Opposite the output of most servos in a small walking robot, a fork arm turns on a fixed pivot that is put in from outside and held by one M3 screw; at 16 per robot that makes 320 a year. Counting outward from the floor of an 8.9 mm seat, 0.8 deep, with a 4 mm long M3 insert below it, the fork's 9 mm reamed bore in printed plastic runs from 4.5 to 7.3 mm in the legs and from 2.5 to 7.3 in the arms, less a 0.4 mm lead-in at its outer end. In the legs an 11.8 mm recess follows, up to the outer face at 12.5, which nothing may pass; the joint swings up to 160 degrees, runs dry, and takes up to 50 N sideways, while the horn on the far side alone fixes the fork endways.

A dry joint against printed plastic suits acetal, and at 320 a year it is quick to turn from bar, sleeve outward, and part off at the flange.

The sleeve is 8.8 mm across, so it drops into the seat with 0.1 mm to spare and runs in the bore with 0.2. In a leg the pressure is 50 / (8.8 x 2.4) = 2.4 MPa.

It is 8 mm long, 0.7 more than the far end of the bore, so the flange never clamps the fork and the horn keeps sole charge of its position. The flange is 11 mm across and 2 thick, which retains the fork and fits the recess.

The total is 10 mm. An M3 x 14 screw then fills the 4 mm insert, and its 2.4 mm head ends at 12.4, just inside the outer face. The 3.2 mm bore lets the screw through, and a 0.3 mm chamfer leads the sleeve into its seat.

CAD program (build123d, mm):

```python
"""Pivot bush."""

from functools import cache
from build123d import *

FORK_MID = 15.2
FORK_OUT = 32.5
FLANGE_POCKET = 5.2
END_PLAY = 0.7  # between a bush's flange and its fork, which the horn alone locates
IDLER_T = 5.6
BUSH_D, BUSH_FLANGE_D, BUSH_FLANGE_T, BUSH_BORE, BUSH_CHAMFER = 8.8, 11, 2, 3.2, 0.3
SEAT_DEPTH = 0.8
BUSH_L = FORK_OUT - FLANGE_POCKET + END_PLAY - FORK_MID - IDLER_T + SEAT_DEPTH


@cache
def make_pivot_bush():
    """Stands on z = 0, the flange on top."""
    top, r, flange, c = BUSH_L + BUSH_FLANGE_T, BUSH_D / 2, BUSH_FLANGE_D / 2, BUSH_CHAMFER
    with BuildPart() as bush:
        with BuildSketch(Plane.XZ):
            Polygon((BUSH_BORE / 2, 0), (r - c, 0), (r, c), (r, BUSH_L), (flange, BUSH_L), (flange, top), (BUSH_BORE / 2, top), align=None)
        revolve(axis=Axis.Z)
    return bush.part


result = make_pivot_bush()
```
